Something must keep two ball bearings on the hub round which a harvester's saw swings. With the head upright, about 20 kg of saw hangs on them along the axis; allow 2 kN for shocks.

From the hub's end face, outward:

- The hub is 70 mm outside and 44 mm inside, with four M6 threads on a 57 mm circle.
- The last bearing's inner ring ends flush with that face. It is 70 mm inside and 85 mm outside. The outer ring turns with the saw.
- The bar's holder, also turning, has a 95 mm opening there.
- The motor's shaft passes through. It is 25 mm at the face, with a 32 mm collar from 7 mm outward, and it is already in place when your part goes on.
- The sprocket starts at 23 mm.

Chips and chain oil reach it. We build 150 saws a year.

A flat ring does it, as long as it touches only what stands still. At 78 mm outside it laps the inner ring by 4 mm all round and ends 3.5 mm short of that ring's edge, so it can't rub on the turning part. To the bar's holder there are 8.5 mm.

The opening is 38 mm. The ring has to pass over the shaft's 32 mm collar when it is fitted, and this leaves 3 mm all round.

At 5 mm thick, 2 kN on the overlap shears π × 70 × 5 = 1,100 mm², under 2 MPa. With M6 cap screws on top it stands 11 mm high, well short of the sprocket.

Four 6.6 mm holes match the hub's threads. The ring is laser-cut from S355 and needs no machining, because the hub's face and the bearing give it its seat.

The part in CadQuery (millimetres):

```python
"""Bearing retainer."""

import cadquery as cq

CLEAR = {4: 4.5, 5: 5.5, 6: 6.6, 8: 9, 10: 11, 12: 13.5, 16: 17.5, 20: 22, 24: 26}  # holes for bolts
SAW_BEARING, RETAINER_PCD = (70, 100, 16, 85), 57

thickness = 5

result = (
    cq.Workplane("XY")
    .circle((SAW_BEARING[0] + 8) / 2)
    .circle(38 / 2)
    .extrude(thickness)
    .faces(">Z")
    .workplane(origin=(0, 0, thickness))
    .polarArray(RETAINER_PCD / 2, 0, 360, 4)
    .circle(CLEAR[6] / 2)
    .cutThruAll()
)
```
